Two ball bearings of type 6807 (35 × 47 × 7 mm) sit side by side on a 35 mm journal, with both inner rings pressed on, and something must set the distance between those rings. In the housing the outer rings slide into seats on either side of a land that is 9.9 mm long and 43 mm in bore. The balls must never be clamped between journal and housing, nor may the second ring be pressed home through them; everything turns at up to 2,200 rpm in grease. Each robot has two such places (in one of them the first bearing is a 6907, 35 × 55 × 10 mm), so the need is 2,000 a year.

A plain ring between the inner rings gives the second one a firm stop when it is pressed on. The force then goes through ring and spacer to the journal's shoulder, and not through the balls.

Its length settles the fit. At 10 mm it is 0.1 mm longer than the housing's land, so the outer rings keep that much float and the pair can't be jammed.

The bore is 35.1 mm, which slides over the journal without a press. The outside is 38.5 mm: it bears on the inner rings only and stays 2.25 mm clear of the land, which doesn't turn. The ring carries nothing but the pressing force, so plain C45 will do. It is turned and bored from tube, with chamfers of 0.2 mm.

CAD program (FreeCAD, mm):

```python
"""B spacer."""

import FreeCAD as App
import Part
from FreeCAD import Vector

B_SPACER = 10  # its length, which sets the distance between the two inner rings

piece = Part.makeCylinder(38.5 / 2, B_SPACER).cut(Part.makeCylinder(35.1 / 2, B_SPACER))
rims = [e for e in piece.Edges if isinstance(e.Curve, Part.Circle)]
piece = piece.makeChamfer(0.2, rims)

result = piece
Part.show(result)
```
